We need the fixed fin of a 1 kg aircraft, to stand on the tail mount and carry the rudder and its servo.

Datum: the boom's axis, at the mount's front face. The mount's top is 8 mm high back to 12 mm, 16 mm high from 12 to 57, and 6 mm high from 57 to 68. The rudder's hinge line crosses the axis at 86.5 mm and leans 15 degrees aft; the rudder starts 21 mm up. A 3 mm carbon rod, 120 mm long, rises from the mount at 14.5 mm aft and 8.5 up, leaning 33 degrees aft, 0.5 mm left of centre.

The servo's case is 20 x 8.5 x 18 mm, with ears 28 mm long. Its output is parallel to the hinge and 40 mm ahead of it, with the arm level with a point 40 mm up the hinge line. Its mid-plane is 3 mm left of centre. A full sideslip presses 3 N sideways, 60 mm up. 40 per year.

Weight at the very tail costs balance, so the fin is EPP foam, and the rod does the bending. It leaves the mount 16 mm up, 44 mm below the load, which is 44 / cos 33° = 52 mm along the leaning rod: 3 x 52 / 2.65 mm³ = 59 MPa, little for carbon.

It is 9 mm thick, stands 125 mm above the boom's axis and is swept back. Its foot is stepped to sit on the mount, with 0.2 mm of clearance at the ends of the raised part and small reliefs in the corners, where the cutter would leave a radius. The rear edge is cut 0.6 mm ahead of the hinge line, and the section tapers over the last 7 mm before it, so that the rudder carries on its flat sides.

Rod and servo both go in from the left. The rod gets a round-bottomed groove 3.1 mm wide. The servo's pocket leaves 3.2 mm of foam on the right, and the case stands a little under 3 mm proud. The sheet is routed from both sides.

CAD program (CadQuery, mm):

```python
"""Fin. x runs left, y aft and z up from the boom's axis; the mount's front face is at y = 336."""

import math
import cadquery as cq

BOND = 0.1  # glue line
PLAY = 0.2  # between printed or routed pieces that are pushed together
FINE_R = 1.4
EDGE = 3  # foam trailing edges
PIN_D = 3
STAB_TE = 453
FIN_T, FIN_TOP, FIN_LE, FIN_TOP_LE, FIN_RAKE = 9, 125, 335, 412, 15
FIN_ROD_AT, FIN_ROD_RAKE, FIN_ROD_LENGTH = (0.5, 350.5, 8.5), 33, 120
MOUNT_TOP = 8
BAY_FRONT, BAY_REAR, BAY_TOP = 348, 393, 16  # the elevator servo's bay
DECK_REAR = 404
DECK_TOP = 6
HINGE_GAP = 1.2
TAPER_LEAD = 7
RUDDER_Y, RUDDER_FOOT, RUDDER_CHORD, RUDDER_HORN_UP = 422.5, 21, 28, 40  # the hinge meets z = 0 at RUDDER_Y
HORN_T = 1.4
SERVO_L = 20
SERVO_W = 8.5
SERVO_DOWN = 13
SERVO_BOSS = 9
SERVO_EARS = 28
SERVO_MID = (SERVO_W - SERVO_L) / 2
ARM_Z = 12.5  # the arm's middle plane
ARM_TOP = ARM_Z + HORN_T / 2
RUDDER_SERVO_X, RUDDER_SERVO_AHEAD = 3, 40  # it lies in the fin's left side, ahead of the hinge
X = cq.Vector(1, 0, 0)


def tan(degrees):
    return math.tan(math.radians(degrees))


def raked(degrees):
    """Upward, leaning aft."""
    return cq.Vector(0, math.sin(math.radians(degrees)), math.cos(math.radians(degrees)))


def about(middle, size):
    return middle - size / 2, middle + size / 2


def tail_section(plane, le, knee, te, thick, nose):
    """A symmetric section: a round nose, flat sides and a straight taper."""
    half = thick / 2
    points = [(le + nose * (1 - math.sin(k * math.pi / 6)), half * math.cos(k * math.pi / 6)) for k in range(7)]
    ways = [(way * nose * math.pi / 6, 0) for way in (-1, 1)]
    return (
        cq.Workplane(plane)
        .spline(points, tangents=ways, parameters=list(range(7)), scale=False)
        .lineTo(knee, -half)
        .lineTo(te, -EDGE / 2)
        .lineTo(te, EDGE / 2)
        .lineTo(knee, half)
        .close()
        .val()
    )


def fin_body():
    slant, sections = raked(FIN_RAKE).z, []
    for z, le, thick in ((DECK_TOP, FIN_LE, FIN_T), (FIN_TOP - 2, FIN_TOP_LE, FIN_T), (FIN_TOP, FIN_TOP_LE + 4, FIN_T - 3)):
        hinge = RUDDER_Y + z * tan(FIN_RAKE)
        plane = cq.Plane(origin=(0, 0, z), xDir=(0, 1, 0), normal=(0, 0, 1))
        sections.append(tail_section(plane, le, hinge - TAPER_LEAD / slant, hinge + RUDDER_CHORD / slant, thick, 22))
    return cq.Workplane(obj=cq.Solid.makeLoft(sections, True))


def groove(body, start, way, length, d, out):
    """Feature: a ball-milled channel along a line, open toward out."""
    r = d / 2
    channel = cq.Workplane(cq.Plane(origin=start, xDir=out, normal=way)).center(10, 0).slot2D(20 + d, d).extrude(length)
    body = body.cut(channel)
    for point, outward in ((start, way * -1), (start + way * length, way)):
        end = (
            cq.Workplane(cq.Plane(origin=point, xDir=out, normal=outward))
            .moveTo(-r, 0)
            .threePointArc((-r * math.sqrt(0.5), -r * math.sqrt(0.5)), (0, -r))
            .lineTo(10, -r)
            .lineTo(10, 0)
            .close()
            .revolve(180, (0, 0), (-1, 0))
        )
        body = body.cut(end)
    return body


def pocket(plane, radius, depth, *patches):
    """A routed pocket: patches between limits, with the cutter's radius in their corners."""
    room = cq.Workplane(plane)
    for (x0, x1), (y0, y1) in patches:
        patch = (
            cq.Workplane(plane)
            .center((x0 + x1) / 2, (y0 + y1) / 2)
            .rect(x1 - x0, y1 - y0)
            .extrude(-depth)
            .edges("|X")
            .fillet(radius)
        )
        room = room.union(patch) if room.solids().size() else patch
    return room


def fin_blank():
    hinge = RUDDER_Y - HINGE_GAP / 2
    # the foot steps over the mount, and the rear edge runs just ahead of the hinge line
    outside = (
        cq.Workplane("YZ")
        .polyline([
            (FIN_LE - 5, 0), (STAB_TE + 50, 0), (STAB_TE + 50, FIN_TOP + 5), (hinge + (FIN_TOP + 5) * tan(FIN_RAKE), FIN_TOP + 5),
            (hinge + RUDDER_FOOT * tan(FIN_RAKE), RUDDER_FOOT), (DECK_REAR, DECK_TOP), (BAY_REAR + PLAY, DECK_TOP), (BAY_REAR + PLAY, BAY_TOP),
            (BAY_FRONT - PLAY, BAY_TOP), (BAY_FRONT - PLAY, MOUNT_TOP), (FIN_LE - 5, MOUNT_TOP),
        ])
        .close()
        .extrude(FIN_T, both=True)
    )
    relief_z = BAY_TOP - FINE_R / 2 - PLAY
    reliefs = (
        cq.Workplane("YZ")
        .pushPoints([(BAY_FRONT + FINE_R / 2, relief_z), (BAY_REAR - FINE_R / 2, relief_z)])
        .circle(FINE_R)  # corner reliefs
        .extrude(FIN_T, both=True)
    )
    return fin_body().cut(outside).cut(reliefs)


def fin_pocket():  # for the rudder servo's case, ears and arm
    up, aft = raked(FIN_RAKE), raked(FIN_RAKE + 90)
    hub = cq.Vector(RUDDER_SERVO_X, RUDDER_Y, 0) + up * RUDDER_HORN_UP - aft * RUDDER_SERVO_AHEAD
    floor = cq.Plane(origin=hub - up * ARM_Z - X * ((SERVO_W + BOND) / 2), xDir=aft * -1, normal=X * -1)
    return pocket(floor, FINE_R, FIN_T,
                  (about(SERVO_MID, SERVO_L + BOND), (-SERVO_DOWN - FINE_R, SERVO_BOSS)),
                  (about(SERVO_MID, SERVO_EARS + 2 * FINE_R), (0, 3)),
                  ((-9, 9), (SERVO_BOSS - 3, ARM_TOP + 2)))


fin = fin_blank().cut(fin_pocket())
# the spar lies in the left side
fin = groove(fin, cq.Vector(*FIN_ROD_AT), raked(FIN_ROD_RAKE), FIN_ROD_LENGTH, PIN_D + BOND, X)

result = fin
```
